Two ball bearings, 15 × 28 × 7 mm, sit in the tail of a robot's upper arm with 24 mm between their facing sides. Something has to keep their inner rings apart when the pin's end caps are tightened; that is this part.

Seen from the pin's axis: the ground pin is 14.99 mm thick with a 1.5 mm lead-in at each end, and is pushed through by hand, last of all. The eye between the bearings is bored to 26 mm. The inner rings are about 19 mm across at their faces; seals and outer rings lie beyond that and move against them. The end caps' M5 screws clamp the stack with about 7 kN. Once the second bearing is in, nobody can reach the part any more. One robot takes one, so 150 a year.

The hard part is assembly: the spacer lies loose and out of reach until the pin arrives. So it has a collar of 25.4 mm in the 26 mm eye, which lets it sink by only 0.3 mm. The pin's 1.5 mm lead-in then finds the 15.2 mm bore and lifts the spacer to the middle, where the collar no longer touches the eye.

Only the inner rings may be touched. At each end a hub of 19 mm stands 0.3 mm proud of the collar and bears on the ring, clear of seal and outer ring.

The clamp force goes through that hub: 7,000 N / (π/4 × (19² − 15.2²)) = 69 N/mm², which 7075 carries easily. The spacer is turned from bar in two chuckings, exactly 24 mm long, and stays bare.

The model, in CadQuery:

```python
"""Tail spacer. Lies between the two bearings of the upper arm's tail."""

import cadquery as cq

TAIL_HALF = 20
SHIM_D = 19
SPACER_D = 25.4
LINK_BEARING = (15, 28, 7)
TAIL_FLOOR = TAIL_HALF - 1 - LINK_BEARING[2]

length = 2 * TAIL_FLOOR

bore, relief = LINK_BEARING[0] + 0.2, 0.3
result = (
    cq.Workplane("XY")
    .circle(SHIM_D / 2)
    .extrude(length)
    .union(cq.Workplane("XY", origin=(0, 0, relief)).circle(SPACER_D / 2).extrude(length - 2 * relief))
    .cut(cq.Workplane("XY").circle(bore / 2).extrude(length))
)
```
